The ground conductor of a 6.35 mm mono plug also carries the whole adapter in the jack.

Datum: the face that stops against the jack, x = 0; the tip lies toward +x.

- Jack: needs a barrel 6.27 to 6.35 mm across, ending at x 20.6.
- Rear shell: bore 10.6 mm from x −8 to −2, turning freely on this part. Its inner floor, at x −8, must draw the part toward −x, away from the tip; the room there is 13 mm across.
- Nylon spacer: bore 10.3 mm, x −11.5 to −9; must not turn on this part.
- Solder lug: ring with a 5.8 mm hole, 0.3 thick, against x −11.5.
- Insulating cap: recess 5.65 mm, 0.6 deep, its floor bearing at x −12.5.
- Inside: a 3 mm live rod, at least 0.5 mm away, and a bush of 4.65 mm from the tip end.
- A knock of 50 N acts sideways at x −54.
- Quantity: 200,000 a year.

The knock bends the barrel with 50 × 54 = 2,700 N·mm. With 6.3 mm outside and a 4.7 mm bore the section modulus is 16.9 mm³, so the stress is 160 MPa. Half-hard free-cutting brass, at about 300 MPa, carries it, conducts well and turns quickly from bar. Nickel plating protects it from wear.

The 4.7 mm bore runs right through and leaves 0.85 mm around the live rod.

A 10.52 mm collar fills the full 6 mm of the shell's seat, spreading the bending load, and stands 2 mm proud to meet the jack. Behind it a rim, 12.3 mm across and 1 mm thick, bears on the seat's floor. The next 2.5 mm are knurled to bite into the spacer, with a chamfer to lead in.

A 5.6 mm lip, 1 mm long, centres the lug and carries the cap. It is longer than the lug and the cap's recess need together, so the clamp bears on the lip and not on the lug.

The model, in CadQuery:

```python
"""Sleeve. X runs toward the tip; x = 0 is the rear shell's end, so the face that stops against the jack, the brief's datum, is at x = 2."""

import cadquery as cq

FLOOR_T = 6
SEAT_D = 10.6
PLUG_D = 6.3
SLEEVE_L = 20.6
EDGE = 0.15
COLLAR_D, COLLAR_L = SEAT_D - 0.08, 2  # the rear shell turns on it, with 0.04 of play when plated
RIM_D, RIM_T, LIP_D, LIP_L, SLEEVE_BORE = 12.3, 1, 5.6, 1, 4.7
KNURL_D, KNURL_L, KNURL_GRIP, KNURL_LEAD = 10.3, 2.5, 0.06, 0.4  # KNURL_D is as turned, before knurling; the crests rise 0.1 and bite into the nylon spacer; the model shows the knurl as a plain band of KNURL_D + KNURL_GRIP
SHANK_L = FLOOR_T + RIM_T + KNURL_L


def turned(*points):
    """An outline of (x, radius), revolved about X."""
    return cq.Workplane("XY").polyline(points).close().revolve(360, (0, 0, 0), (1, 0, 0))


def shank_outline():
    """The sleeve's inner end as (x, radius): a lip that centres the lug, the knurl, and the back of the rim."""
    knurl, rim_x = (KNURL_D + KNURL_GRIP) / 2, -FLOOR_T - RIM_T
    return [(-SHANK_L - LIP_L, LIP_D / 2), (-SHANK_L, LIP_D / 2), (-SHANK_L, knurl - KNURL_LEAD / 2), (KNURL_LEAD - SHANK_L, knurl), (rim_x, knurl), (rim_x, RIM_D / 2)]


def barrel_outline():
    """The rest of the sleeve's outside: the rim's face, the collar and the barrel."""
    collar, end = COLLAR_D / 2, COLLAR_L + SLEEVE_L
    return [(-FLOOR_T, RIM_D / 2), (-FLOOR_T, collar), (COLLAR_L - EDGE, collar), (COLLAR_L, collar - EDGE),
            (COLLAR_L, PLUG_D / 2), (end - EDGE, PLUG_D / 2), (end, PLUG_D / 2 - EDGE)]


result = turned((-SHANK_L - LIP_L, SLEEVE_BORE / 2), *shank_outline(), *barrel_outline(), (COLLAR_L + SLEEVE_L, SLEEVE_BORE / 2))
```
